Each bottom corner of a wheeled cabinet needs a piece that carries a castor too wide for the frame's bars. Sizes run from the frame's outer corner, along both edges.

- Two bars, 25 mm wide with flat undersides, run from the corner at right angles. Each has 4.1 mm holes for 4 mm rivets, 12.5 mm from its outer edge, at 80 and 100 mm. The frame is bonded, so holes may be 0.3 mm out of place.
- The castor's plate is 60 mm square and centred at 32.5 / 32.5 mm. Its four holes, for M5 threads, are 48 mm apart, and its nuts are reached from below only.
- The wheel touches the floor 23 mm from the swivel axis, in any direction.
- Load: 780 N upward, when the cabinet rocks on two opposite castors.
- The bars must sit flat on the piece.
- 2,400 a year, on floors that are wet-mopped.

The inner castor hole, at 56.5 / 56.5 mm, lies clear of both bars, so a plate has to bridge the corner. I run its legs 110 mm along each bar and cut the inner side on a slant. Wherever the wheel trails, its push then falls inside the area held by the bars. The bars press down on the plate, and the rivets mainly locate it.

In the worst direction the wheel pushes at 48.8 / 48.8 mm, where the plate spans 67 mm between the bars. 780 N x 67 / 4 = 13.1 N m; over the 58 mm of 3.42 mm steel left beside the stud's hole this is about 116 MPa, half the yield of S235. Zinc plating stands the mopping.

The outline is a flat laser cut with 3 mm corners, set 1 mm in from the frame's edge. Rivet holes are 4.8 mm, to take up the frame's errors. Four 5 mm holes take pressed studs with flush heads, so the bars lie flat and the castor bolts on from below.

The part in CadQuery (millimetres):

```python
"""Gusset."""

import cadquery as cq

TUBE = 25
PLATE_HOLES = 48
CASTOR_IN = 32.5
GUSSET_T, GUSSET_IN, GUSSET_LEG, GUSSET_TIP, GUSSET_R, GUSSET_RIVET_INS = 3.42, 1, 110, 30, 3, (80, 100)
GUSSET_CLEAR = 4.8  # the rivets' play takes up where the bars were bonded
STUD_D = 5
BOTH = (-1, 1)
QUARTERS = [(sx, sy) for sy in BOTH for sx in BOTH]  # the castor's holes: outer, under the bar along x, under the bar along y, inner
GUSSET_RIVETS = [point for u in GUSSET_RIVET_INS for point in ((u, TUBE / 2), (TUBE / 2, u))]
GUSSET_STUDS = [(CASTOR_IN + sx * PLATE_HOLES / 2, CASTOR_IN + sy * PLATE_HOLES / 2) for sx, sy in QUARTERS]
GUSSET_CORNERS = [(GUSSET_TIP, GUSSET_LEG), (GUSSET_LEG, GUSSET_TIP), (GUSSET_LEG, GUSSET_IN),
                  (GUSSET_IN, GUSSET_IN), (GUSSET_IN, GUSSET_LEG)]


gusset = (
    cq.Workplane("XY")
    .polyline(GUSSET_CORNERS)
    .close()
    .extrude(-GUSSET_T)
    .edges("|Z")
    .fillet(GUSSET_R)
    .faces(">Z")
    .workplane(origin=(0, 0, 0))
    .pushPoints(GUSSET_RIVETS)
    .hole(GUSSET_CLEAR)
    .pushPoints(GUSSET_STUDS)
    .hole(STUD_D)
)

result = gusset
```
